If a cylinder of our platform loses control while extending, and runs on with neither motor torque nor brake, its piston hits the front end at 250 mm/s. This part has to soften that blow, about 10 J, and keep the force below the drive's own peak of 8.1 kN.

It rides on the piston. Datum is the piston's front shoulder, a flat ring out to 53.9 mm diameter. In front of it stands a boss, 44 mm in diameter and 6 mm high, with the 40 mm rod coming out of its middle. The opposing face is flat, out to 57 mm. The barrel's bore is 63 mm, and the part must not jam in it when it swells. Metal must never meet metal. Length costs stroke, so keep it within 12 mm of the shoulder.

There is grease about, and no room for screws. 240 a year.

To absorb 10 J in a few millimetres takes a tough, springy ring. Polyurethane (TPU) of 90 Shore A does it and stands grease. A plain ring can be cut from tube, with no mould.

It is 10 mm long, so 4 mm stand in front of the boss before metal meets. Over those 4 mm, 10 J needs a mean force of at least 2.5 kN. The ring's area is π/4 x (54² - 43²) = 838 mm². I estimate 2.6 mm of squeeze at a peak of 7.5 kN, which is 9 MPa; a drop test must confirm it.

The bore is 43 mm on a 44 mm boss. That 1 mm of stretch holds the ring without screws or glue. The outside is 54 mm, about as wide as the shoulder's flat. Stretched over the boss, it grows to about 54.8 mm, and leaves 4.1 mm all round for swelling before it reaches the barrel.

CAD program (build123d, mm):

```python
"""Front bumper."""

from build123d import *

FRONT_BUMPER = (43, 54, 10)


def corners(profile):
    """The (radius, z) corners of a lathe profile of (diameter, z) or (diameter, z, chamfer)."""
    points, out = [Vector(p[0] / 2, p[1]) for p in profile], []
    for k, (point, given) in enumerate(zip(points, profile)):
        near = (points[k - 1], points[(k + 1) % len(points)])
        out += [point + (n - point).normalized() * given[2] for n in near] if len(given) > 2 else [point]
    return [(p.X, p.Y) for p in out]


def section(profile):
    """Half section of a round piece, to be revolved about z."""
    with BuildSketch(Plane.XZ) as sketch:
        with BuildLine():
            Polyline(corners(profile), close=True)
        make_face()
    return sketch.sketch


def ring(bore, outside, length, edge=None):
    return [(d, z, edge) if edge else (d, z) for d, z in ((outside, 0), (outside, length), (bore, length), (bore, 0))]


profile = ring(*FRONT_BUMPER)

with BuildPart() as piece:
    revolve(section(profile), Axis.Z)

result = piece.part
```
